Eight lines run up the side of a boom beneath a moving energy chain. This part carries and shields them.

- The lines lie in two layers at a pitch of 11.5 mm: four 11 mm hoses in one; two 11 mm cables, one of 10 and one of 6 in the other. Together they measure about 46 × 23 mm.
- Six steel arms, each 15 mm thick, support it. Their rear faces stand every 1,180 mm from 0 to 5,900 mm.
- Each arm has a ledge 60 mm wide, 40 mm below the underside of the chain's tray.
- The lines enter at one end and leave at the other, and may be replaced.
- The boom tilts from −12° to 71°, outdoors, in paint mist.
- Quantity: 30 a year.

An open channel would let paint settle on the hoses and would need clips, so I choose a closed box section. The ledges and the tray leave 60 × 40 mm, which is a standard size. With a 3 mm wall the inside is 54 × 34 mm. The 46 × 23 mm bundle passes with room to draw a single line out.

The tube is sawn from S355 box section to 6,000 mm and welded to all six arms. I have this done before the tray is put on: the height of 40 mm leaves no play, and the section may be 0.5 mm oversize, so it might not go in under a tray that is already there. The tray then sits up to 0.5 mm high, a gap that its welds to the arms bridge. It starts 50 mm behind the first arm and ends 35 mm beyond the last, so there is steel on both sides of every weld.

It has no holes or joints along its length. Between the ends nothing can snag a hose, and paint mist can enter only at the ends. Left sawn square, those ends would have sharp inner edges that chafe the hoses and cables as the boom moves. So the inner edges of both ends are rounded to a radius of 2 mm, which leaves 1 mm of the wall square. This is done before the tube is welded on.

The model, in build123d:

```python
"""Hose tube. Takes the eight lines up the boom under the tray, out of the chain's way. It is welded on before the tray.

x runs up the boom from its pivot, with the first arm's rear face at 1100; y and z are measured from the middle of the section.
"""

from build123d import *

TRACK_T = 3
TUBE, TUBE_X = (60, 40), (1050, 7050)
MOUTH_R = 2  # on the inner edges of both ends, so that they don't chafe the lines


def oblong(size, radius, at=(0, 0), plane=Plane.XY):
    with BuildSketch(plane) as shape:
        with Locations(at):
            RectangleRounded(*size[:2], radius)
    return shape.sketch


start, long = Plane.YZ.offset(TUBE_X[0]), TUBE_X[1] - TUBE_X[0]
with BuildPart() as tube:
    extrude(oblong(TUBE, 2 * TRACK_T, plane=start), long)
    extrude(oblong([size - 2 * TRACK_T for size in TUBE], TRACK_T, plane=start), long, mode=Mode.SUBTRACT)
    fillet([e for end in tube.faces().filter_by(Plane.YZ) for rim in end.inner_wires() for e in rim.edges()], MOUTH_R)

result = tube.part
```
